A quadrotor's tower has two intermediate floors: one under the autopilot, the other under the computer and over the power board. One design should serve both places. All sizes are from the floor's centre.

- Columns 2 mm thick stand radially on the four diagonals, from 47 to 66. They're slotted 2.05 mm high from the inner edge to about 52, and are pushed on from outside.
- The computer stands on M3 spacers at (±12, ±31).
- In the lower place, M3 screws with 5.7 mm heads go up through the floor at 30 and 41 out on every diagonal, and at (±27, ±13) for the autopilot.
- In the upper place, the power board's screw heads lie beneath at (±34, ±13) and shouldn't be covered.
- Worst load: the whole 500 g payload on one floor in a 3 g landing, 15 N.
- 200 a year, as light as that load allows.

One floor for two places means that it carries the openings of both. I rout it from 2 mm phenolic laminate, which fits the columns' slots.

The blank is an 86 mm square with its corners cut at 57. Each corner has a 2.05 mm slot with a 1 mm lead-in, which laps into a column. Both slots end round, so at the 2 mm plates' edges each leaves only 0.225 mm beyond its centre, 0.45 mm for the two. With the centres 0.55 mm apart, the plates' edges would meet 0.1 mm before the column is home. I set them 0.35 mm apart, which leaves 0.1 mm free.

On each diagonal, one radial slot 6.5 mm wide passes both screws at 30 and 41. A window of 15 x 33 mm on each side covers the screws at 27 and those at 34, so neither place needs its own pattern. Four 3.2 mm holes take the computer's spacers.

A middle window of 26 x 44 mm saves weight. Across the centre, 30 mm of width remains. Taken as one central load over the 74 mm between columns, 15 N gives 278 N mm over 20 mm³, or 14 MPa, which the laminate bears easily.

The part in FreeCAD (millimetres):

```python
"""Equipment deck."""

import FreeCAD as App
import Part
from FreeCAD import Vector

M3_CLEAR = 3.2
CORE_BOLTS = (30, 41)
PLATE = 2
SLOT = PLATE + 0.05  # a push fit, set to each batch of sheet by the cutter's offset
LAP_R, LAP_GAP, LAP_LEAD = 52, 0.35, 1  # the centre of a column's slot end, from there to the deck's, and the lead-in at each mouth; the flanks locate, and the ends clear only with a gap under 0.45
DECK_SIDE, DECK_TIP = 86, 57
DRIVER_HOLE = 6.5  # lets an M3 screw on its driver up through the lower decks
SIDE_WINDOW, SIDE_WINDOW_U = (15, 33), 31  # over the power board's screws and under the autopilot's
WINDOW_R = 3
BOARD_HOLES = (24, 62)  # pitch of the computer's fixings

Z = Vector(0, 0, 1)


def corners(pitch):
    return [Vector(i * pitch[0] / 2, j * pitch[1] / 2, 0) for i, j in ((1, 1), (-1, 1), (-1, -1), (1, -1))]


def plate(length, width):
    """A rectangle of sheet, centred on the origin."""
    return Part.makeBox(length, width, PLATE, Vector(-length / 2, -width / 2, 0))


def round_corners(shape, radius):
    return shape.makeFillet(radius, [e for e in shape.Edges if e.BoundBox.ZLength > PLATE / 2])


def slot(start, end, width):
    """A slot along x between the centres of its round ends."""
    r = width / 2
    a, b = Vector(start, -r, 0), Vector(end, -r, 0)
    c, d = Vector(end, r, 0), Vector(start, r, 0)
    wire = Part.Wire([
        Part.makeLine(a, b),
        Part.Arc(b, Vector(end + r, 0, 0), c).toShape(),
        Part.makeLine(c, d),
        Part.Arc(d, Vector(start - r, 0, 0), a).toShape(),
    ])
    return Part.Face(wire).extrude(Vector(0, 0, PLATE))


def half_lap(depth, width):
    """A slot from its mouth at the origin along x to the centre of its round end, with a lead-in on both sides."""
    r = width / 2
    flare = r + LAP_LEAD
    sides = Part.makePolygon([
        Vector(depth, r, 0),
        Vector(LAP_LEAD, r, 0),
        Vector(-1, flare + 1, 0),
        Vector(-1, -flare - 1, 0),
        Vector(LAP_LEAD, -r, 0),
        Vector(depth, -r, 0),
    ])
    end = Part.Arc(Vector(depth, -r, 0), Vector(depth + r, 0, 0), Vector(depth, r, 0)).toShape()
    return Part.Face(Part.Wire(sides.Edges + [end])).extrude(Vector(0, 0, PLATE))


def deck_blank(turn=0):
    """The square that all decks share, with a half lap in each blunted corner."""
    tips = plate(2 * DECK_TIP, 2 * DECK_TIP).rotated(Vector(), Z, 45)
    blank = round_corners(plate(DECK_SIDE, DECK_SIDE).common(tips), 2)
    lap = half_lap(DECK_TIP - LAP_R - LAP_GAP, SLOT).rotated(Vector(), Z, 180)
    lap.translate(Vector(DECK_TIP, 0, 0))
    blank = blank.cut([lap.rotated(Vector(), Z, 45 + 90 * i) for i in range(4)])
    return blank.rotated(Vector(), Z, turn)


openings = [round_corners(plate(26, 44), WINDOW_R)]
side_window = round_corners(plate(*SIDE_WINDOW), WINDOW_R)
for u in (SIDE_WINDOW_U, -SIDE_WINDOW_U):
    openings.append(side_window.translated(Vector(u, 0, 0)))
driver_slot = slot(CORE_BOLTS[0], CORE_BOLTS[1], DRIVER_HOLE)
for i in range(4):
    openings.append(driver_slot.rotated(Vector(), Z, 45 + 90 * i))
for p in corners(BOARD_HOLES):
    openings.append(Part.makeCylinder(M3_CLEAR / 2, PLATE, p))

deck = deck_blank().cut(openings)

result = deck
Part.show(result)
```
